The inverter cabinet of a seam welder is a welded shell of 1.9 mm steel sheet, 530 mm wide and 269 mm deep, with a door across its front. This is its roof.

Datum: outside of the back wall, at mid-width; x to the front, y across.

- It fits inside the back and side walls. At the front the sides turn in by 20 mm.
- Door seal: a foam strip, 6 to 14 mm in from the shell's outer edges, presses on the front face all round.
- Lifting: two M8 eye bolts at (36, -240) and (254, 250); the full cabinet weighs about 65 kg.
- Conduit gland M20 at (24, 55).
- Spare cable opening under a 190 x 92 mm plate centred on (150, -205), held by four M4 screws 174 x 76 mm apart and removable from outside.
- Drip-proof; painted after welding. 30 a year.

The roof matches the shell: 1.9 mm DC01, cut by laser, with a single bend. It is 526.2 mm wide, which is the space between the side walls.

The front edge folds down into a 20 mm lip. The door's foam presses from 6 to 14 mm below the top, so the lip gives it a flat face. The lip is 489.4 mm long and fits between the side walls' returns with 0.3 mm at each end, a gap that welding can close.

Beside the lip the flat sheet runs on to x = 266.8, since the inner faces of the returns stand at x = 267.1. If it stopped behind the bend, at x = 263.2, it would leave a hole of 3.9 x 18 mm at each front corner, too wide to weld shut in 1.9 mm sheet, and the roof would not be drip-proof. A 0.3 mm laser slit that reaches back to x = 263.2 parts the flat from each end of the bend; welding closes slit and seam.

The eye bolts get 9 mm holes. Both lie close to a corner, where the welded walls take the load; each carries about 65 x 9.81 / 2 = 320 N.

A rounded slot of 150 x 56 mm is the spare opening. Round it are four 5.4 mm holes for clinch nuts, since thin sheet holds no M4 thread and nobody can reach a loose nut from outside. The conduit gland passes a 20.4 mm hole.

The part in CadQuery (millimetres):

```python
"""Cabinet roof."""

import cadquery as cq

T2 = 1.9
CLEAR = {3: 3.4, 4: 4.5, 5: 5.5, 6: 6.6, 8: 9, 10: 11, 12: 13.5}
CLINCH = {4: (5.4, 7.9, 2), 6: (8.7, 11, 4)}
CAB_D = 269
CAB_W = 530
CAB_LIP = 20
SHEET_R = 2
WELD_GAP = 0.3  # to the sides' returns
CAB_EYES = [(36, -240), (254, 250)]
ROOF_PLATE_AT = (150, -205)
ROOF_PLATE_SCREWS = [(x, y) for x in (87, -87) for y in (38, -38)]
ROOF_OPENING = (150, 56)  # a spare cable entry under the plate
ROOF_ENTRY = (24, 55)
CONDUIT_GLAND_D = 20


def cabinet_end():
    """Roof, with its outside on z = 0."""
    plate = (
        cq.Workplane("XY")
        .box(CAB_D - 2 * T2 - WELD_GAP, CAB_W - 2 * T2, T2, centered=(False, True, False))
        .edges("|Z")
        .fillet(SHEET_R + 0.5)
        .translate((T2, 0, -T2))
    )
    bend = T2 + SHEET_R
    # The lip fills this room but for a laser slit at each end; beside it the flat runs on to the returns
    room = (
        cq.Workplane("XY")
        .box(bend + T2, CAB_W - 2 * CAB_LIP, T2, centered=(False, True, False))
        .translate((CAB_D - bend - T2, 0, -T2))
    )
    lip = (
        cq.Workplane("XZ")
        .moveTo(CAB_D / 2, 0)
        .lineTo(CAB_D - bend, 0)
        .tangentArcPoint((CAB_D, -bend), relative=False)
        .lineTo(CAB_D, -CAB_LIP)
        .lineTo(CAB_D - T2, -CAB_LIP)
        .lineTo(CAB_D - T2, -bend)
        .tangentArcPoint((CAB_D - bend, -T2), relative=False)
        .lineTo(CAB_D / 2, -T2)
        .close()
        .extrude((CAB_W - 2 * CAB_LIP - 2 * WELD_GAP) / 2, both=True)
    )
    return plate.cut(room).union(lip)


result = (
    cabinet_end()
    .copyWorkplane(cq.Workplane("XY"))
    .pushPoints(CAB_EYES)
    .hole(CLEAR[8])
    .pushPoints([ROOF_ENTRY])
    .hole(CONDUIT_GLAND_D + 0.4)
    .pushPoints([ROOF_PLATE_AT])
    .slot2D(*ROOF_OPENING)
    .cutBlind(-T2)
    .pushPoints([(ROOF_PLATE_AT[0] + x, ROOF_PLATE_AT[1] + y) for x, y in ROOF_PLATE_SCREWS])
    .hole(CLINCH[4][0])
)
```
